We need the fixed middle cover of an enclosed linear module; 60 a year. It spans 1,027 mm between two end blocks and keeps rubber dust off the ball screw.

Take y from the module's centreline and z from the bed. The end blocks' tops are at z = 67. Each block has M4 screws at y = ±18.5, z = 61, which reach 9 mm past its inner face.

Rubber lips close the gap on each side. The outer ones root at y = ±56 and the inner ones on this cover, all at z = 62.5, and each reaches 9.9 mm. Their T-feet are 3.2 deep, with a neck 1.6 high and a head 2.8 high. Carriage ribs, 12 wide at y = ±46, run between the lips.

A table passes above with its underside at z = 68. Slide pads on the carriage pass below, tops at 56.7, with screw heads up to 58.4 within y = ±11. The pads may touch the cover lightly.

Over 1,027 mm, sag governs. A flat strip 72 x 2.5 would hang about 10 mm under its own weight if simply supported, and would foul the carriage. I need depth, and the lips and screws need places to hold anyway, so one extruded section in 6063 does all three.

The lips' reach sets the width: 2 x 9.9 from y = 56 leaves a 0.2 slit with the edges at ±36. Legs 6 wide along both edges hold the T-slots, 1.8 high at the mouth and 3.2 inside. Two ports, 8 wide, run the full length at y = ±18.5 and are tapped M4, 12 deep, at each end.

Legs and ports raise the second moment of area to about 2,600 mm⁴, and the sag falls to about 0.7 mm. The ports' feet lie at z = 57, so a sagging cover rides on the pads, which are 0.3 below. The pads' screw heads pass between the ports. The top, at 67, clears the table by 1 if the cover is straight. Ordinary extrusion tolerances allow a bow of 1 to 1.5 mm over this length. Upward, 1.5 less the sag of 0.7 would leave only 0.2 under the table, and the cover could rub, so its bow must point downward, toward the pads. The cover can't be turned over for this, as ports and legs must face down: check each cut length before it is machined, and bend one that bows upward back until it bows slightly downward.

The part in FreeCAD (millimetres):

```python
"""Module cover. Extruded middle cover, stiffened by its two screw ports and the legs that carry the inner lips."""

import FreeCAD as App
import Part
from FreeCAD import Vector

SIDES = (-1, 1)
TAP_DRILL = {2.5: 2.05, 3: 2.5, 4: 3.3, 5: 4.2, 6: 5, 8: 6.8}
MODULE_L = 1027
MODULE_H = 67
COVER_W, COVER_T, COVER_LEG, COVER_LEG_Z = 72, 2.5, 6, 58.5
COVER_SCREWS, COVER_BOSS = [(side * 18.5, 61) for side in SIDES], 8
LIP_Z = 62.5
LIP_SLOT = [(0, -0.9), (1.5, -0.9), (1.5, -1.6), (3.4, -1.6), (3.4, 1.6), (1.5, 1.6), (1.5, 0.9), (0, 0.9)]  # T-slot: depth, height


def mirrored(half):
    """A whole section from its right half, which runs from the middle back to the middle."""
    return half + [(-y, z) for y, z in reversed(half) if y]


def cover_section():
    edge, under, (port, port_z) = COVER_W / 2, MODULE_H - COVER_T, COVER_SCREWS[1]
    left, right, foot = port - COVER_BOSS / 2, port + COVER_BOSS / 2, port_z - COVER_BOSS / 2
    half = [(0, under), (left, under), (left, foot + 2), (left + 2, foot), (right - 2, foot), (right, foot + 2), (right, under)]
    half += [(edge - COVER_LEG, under), (edge - COVER_LEG, COVER_LEG_Z), (edge, COVER_LEG_Z), *[(edge - u, LIP_Z + v) for u, v in LIP_SLOT], (edge, MODULE_H), (0, MODULE_H)]
    return mirrored(half)


points = [Vector(-MODULE_L / 2, y, z) for y, z in cover_section()]
cover = Part.Face(Part.makePolygon(points + points[:1])).extrude(Vector(MODULE_L, 0, 0))

for y, z in COVER_SCREWS:
    cover = cover.cut(Part.makeCylinder(TAP_DRILL[4] / 2, MODULE_L, Vector(-MODULE_L / 2, y, z), Vector(1, 0, 0)))
    for end in SIDES:
        cover = cover.cut(Part.makeCylinder(4 / 2, 12, Vector(end * MODULE_L / 2, y, z), Vector(-end, 0, 0)))

result = cover.removeSplitter()
Part.show(result)
```
